A short tube joins a 1/4 inch EPDM hose to a copper fitting on a processor cold plate.

- Datum: the fitting's flat face. Behind it is a 6.5 mm H7 socket, 5.5 mm deep, with a groove 7.6 mm across and 0.6 mm deep at its mouth.
- A 4.8 mm upright coolant bore meets the socket, centred 5.55 mm behind the face; most of it must stay open.
- Hose bore 6.35 mm; a clamp goes over the hose.
- The tube may reach 21 mm out from the face.
- Water-glycol at 1 l/min, mean speed at most 1.5 m/s; 3.5 bar working, 10.5 bar proof.
- 30 N across the free end.
- The fitting goes through a vacuum furnace at 820 °C with this part in place and nothing else to hold it square.
- Quantity: 20,000 a year.

After the furnace, copper would be soft, and 30 N at the end of a 19 mm tube gives 31 MPa at the root, close to its yield. Stainless 304L has ample margin and expands nearly like the copper round it; its low carbon keeps it from losing corrosion resistance as the furnace cools slowly. It is nickel plated first, because silver braze does not wet bare stainless well.

The whole shape is round, so it is turned, drilled and parted in one chucking. The 4.8 mm bore gives 0.92 m/s and leaves a 0.8 mm wall under the 6.4 mm neck. Three 7.8 mm ridges stretch the hose by nearly a quarter; their steep sides face the fitting, so the hose slides on and resists coming off.

A thin collar sets the depth, and a 1.6 mm root radius eases the stress there. The shank is 6.45 mm for a braze gap, but its last millimetre is 6.54 mm and presses in, which keeps the tube square.

The part in OpenSCAD (millimetres):

```openscad
// Hose barb.

$fn = 96;

SOCKET_D = 6.5;
BRAZE_GAP = 0.025;
SPIGOT_D = SOCKET_D - 2 * BRAZE_GAP;
BORE_D = 4.8;

BARB_L = 19;
NECK_D = 6.4;
RIDGE_D = 7.8;
ROOT_R = 1.6;

RIDGES = 3;
FIRST_RIDGE = 5.8;
RIDGE_PITCH = 4.5;
RIDGE_L = 2.8;
RIDGE_LAND = 0.3;

COLLAR_D = NECK_D + 2 * ROOT_R;
COLLAR_T = 0.3;
LEAD_IN = 0.2;

// the shank's end is pressed in, and holds the barb square in the furnace
SHANK_L = 4.5;
PRESS_D = 6.54;
PRESS_L = 1;

// Shank and collar, up to the root radius
shank = [
    [BORE_D / 2, -SHANK_L],
    [PRESS_D / 2 - LEAD_IN, -SHANK_L],
    [PRESS_D / 2, LEAD_IN - SHANK_L],
    [PRESS_D / 2, PRESS_L - SHANK_L],
    [SPIGOT_D / 2, PRESS_L - SHANK_L],
    [SPIGOT_D / 2, 0],
    [COLLAR_D / 2, 0]
];

root_steps = $fn / 4;
root = [
    for (i = [0 : root_steps])
        let (a = 270 - 90 * i / root_steps)
        [COLLAR_D / 2 + ROOT_R * cos(a), COLLAR_T + ROOT_R + ROOT_R * sin(a)]
];

// Ridges along the neck
ridges = [
    for (k = [0 : RIDGES - 1])
        let (z = FIRST_RIDGE + k * RIDGE_PITCH)
        each [
            [NECK_D / 2, z],
            [RIDGE_D / 2, z],
            [RIDGE_D / 2, z + RIDGE_LAND],
            [NECK_D / 2, z + RIDGE_L]
        ]
];

// Tip and bore
tip = [
    [NECK_D / 2, BARB_L - LEAD_IN],
    [NECK_D / 2 - LEAD_IN, BARB_L],
    [BORE_D / 2, BARB_L]
];

module barb() {
    rotate_extrude()
        polygon(concat(shank, root, ridges, tip));
}

barb();
```
